One of the robot's hands has two stiff upright fingers, and this is the finger: two per robot, 100,000 a year.

Each is pushed sideways on two studs of the wrist. The studs stand 20 mm apart and 5 mm proud of a flat face, 7.9 mm across with ribs that grip an 8.0 hole. The finger should reach at least 20 mm past the wrist's middle both up and down. Its other side should take pegs of the same kind, also 5 mm long, so children can add to the hand. Outside this robot it's a general building rod on our 10 mm grid, where it also has to take turning pins with collars 8.4 across and lips 8.5 across, both up to 0.75 deep. No load beyond handling.

Five cells of 10 mm make a rod 50 long, 25 each way from the wrist's middle. The studs use the second and fourth holes.

Thickness follows from the pegs. Two of 5 mm meet in one hole from opposite sides, so the rod is 10 thick. The holes are 8.0 and narrow to 7.9 at mid-thickness, drafted from both faces. A rod therefore has no wrong side, and a peg grips alike from either. Counterbores of 8.7 × 0.8 at each face take the turning pins' collars and lips.

I mould it in ABS, which bears the pegs' 1% of strain for good. The holes leave 1 mm of wall at the sides. The lumps between them would sink, so three-cornered pockets from both faces thin them to a 1.2 floor. The gate goes on the side, between two holes.

The model, in CadQuery:

```python
"""Five-hole rod, along X about its middle, with its holes along Z. In the hand X points up."""

from math import radians, tan
import cadquery as cq

PITCH = 10
HALF = PITCH / 2
HOLE = 8
MOUTH, MOUTH_DEPTH = 8.7, 0.8  # counterbore of a rod's hole, for collars and lips
DRAFT = 0.5
FIT_SLOPE, MOUTH_SLOPE = tan(radians(0.75)), tan(radians(4))  # draft of holes and pegs, and of counterbores
ROD_WALL = 1
ROD_WEB = 1.2  # floor between the pockets of the two faces
ROD_POCKET_WIDTH, ROD_POCKET_APEX = 3.2, 1.4
ROD_BLEND = 0.2  # in the corners of the pockets


def tapered(diameter, depth):
    """Radius of a hole, or of the peg that fits it, at a depth from the face; both taper by the draft."""
    return diameter / 2 - FIT_SLOPE * (depth - MOUTH_DEPTH)


def socket_side(depth, mouth, mouth_depth):
    return [(0, 0), (mouth / 2, 0), (mouth / 2 - MOUTH_SLOPE * mouth_depth, -mouth_depth), (tapered(HOLE, mouth_depth), -mouth_depth),
            (tapered(HOLE, depth), -depth)]


def rod_hole(length=PITCH, mouth_depth=MOUTH_DEPTH, mouth=MOUTH):
    """The room of a through hole along Z, with a counterbore at each end."""
    upper = [(r, z + length / 2) for r, z in socket_side(length / 2, mouth, mouth_depth)]
    points = upper + [(r, -z) for r, z in reversed(upper[:-1])]
    return cq.Workplane("XZ").polyline(points).close().revolve(360, (0, 0, 0), (0, 1, 0))


def stations(count):
    return [(k - (count - 1) / 2) * PITCH for k in range(count)]


def rod_pockets(thickness=PITCH):
    """The four three-cornered pockets between two holes that lie along X."""
    base = HALF - ROD_WALL
    corners = [(-ROD_POCKET_WIDTH / 2, base), (0, ROD_POCKET_APEX), (ROD_POCKET_WIDTH / 2, base)]
    plan = cq.Sketch().polygon(corners + corners[:1]).vertices().fillet(ROD_BLEND)
    return (
        cq.Workplane(cq.Plane((0, 0, thickness / 2), (-1, 0, 0), (0, 0, -1)))
        .placeSketch(plan)
        .extrude((thickness - ROD_WEB) / 2, taper=DRAFT)
        .mirror("XZ", union=True)
        .mirror("XY", union=True)
    )


cells = 5
holes = 5
pockets = 4
thickness = PITCH

# drafted both ways from its middle plane
rod = (
    cq.Workplane("XY")
    .rect(cells * PITCH, PITCH)
    .extrude(thickness / 2, taper=DRAFT)
    .mirror("XY", union=True)
)
for x in stations(holes):
    rod = rod.cut(rod_hole(thickness).translate((x, 0, 0)))
for x in stations(pockets):
    rod = rod.cut(rod_pockets(thickness).translate((x, 0, 0)))

result = rod
```
